Two headlamps mark the front of a toy drone at dusk. Each needs a clear front piece that carries its lamp and covers the hole in the nose.

Take the flat outer face of the nose as datum, on the hole's axis. The hole is 5.4 mm across, through a wall 1.2 mm thick. The lamp is a standard 3 mm round LED, pushed in from inside the nose. Its flange is 3.8 across and 1 thick, and the whole body is 5.2 long from the back of the flange to the tip. The LED has nothing else to hold it.

Outside, there is room for 10 mm across and 4 mm forward. The piece should look like a small headlamp. It sees dry weather, sunlight and the odd knock against grass or a wall. We need 200,000 a year.

Clear polycarbonate passes the light and stands knocks. One moulding does three jobs: window, rim and lamp holder.

The spigot is 5.24 mm across at the face, which leaves 0.08 to 0.09 mm all round in the hole for glue. It reaches 3.2 mm behind the face, past the 1.2 mm wall. Its bore, 3.16 mm across at the front and 3.22 mm at the rear, takes the 3 mm LED, whose flange stops against the spigot's end. A drop of glue at the flange keeps the LED from dropping back out.

The LED sets that length. With a spigot of 2.9 mm, its tip would come 5.2 - 1 - 2.9 = 1.3 mm ahead of the nose's face, level with the inside of the dome, and its round shoulder would meet the sloping end of the bore while the flange is still 0.1 mm short. With 3.2 mm the tip stops at 5.2 - 1 - 3.2 = 1 mm, and 0.2 mm stays free at the shoulder.

The dome rises to 2.4 mm, so it is 1.1 mm thick in the middle, close to the spigot's wall of 1.04 mm at the face and 0.98 mm near its end. Even walls help a clear part to fill without sink marks. The rim is 8.6 mm across and hides the edge of the hole. The bore opens to the rear, so a straight core forms it. Polycarbonate shrinks tight onto a parallel core, so bore and spigot have half a degree of draft: toward the rear the bore widens and the spigot narrows, by 0.03 mm a side.

The part in CadQuery (millimetres):

```python
"""Nose lens. Along z: a bright rim and a dome outside the nose, and a spigot that takes a 3 mm lamp."""

import cadquery as cq

LAMP_D = 8.6
LAMP_HOLE = 5.4

spigot = LAMP_HOLE / 2 - 0.08
draft = 0.03  # a side, half a degree over the spigot's length
lens = (
    cq.Workplane("XZ")
    .polyline([
        (0, 1.3), (0.9, 1), (1.58, 0.1), (1.58 + draft, -3.2),
        (spigot - 0.2, -3.2), (spigot - draft, -2.9), (spigot, 0),
        (LAMP_D / 2, 0), (LAMP_D / 2 - 0.1, 1), (3.7, 1.4), (3.2, 1.1), (2.6, 1.1),
    ])
    .threePointArc((1.25, 2.15), (0, 2.4))
    .close()
    .revolve(360, (0, 0, 0), (0, 1, 0))
)

result = lens
```
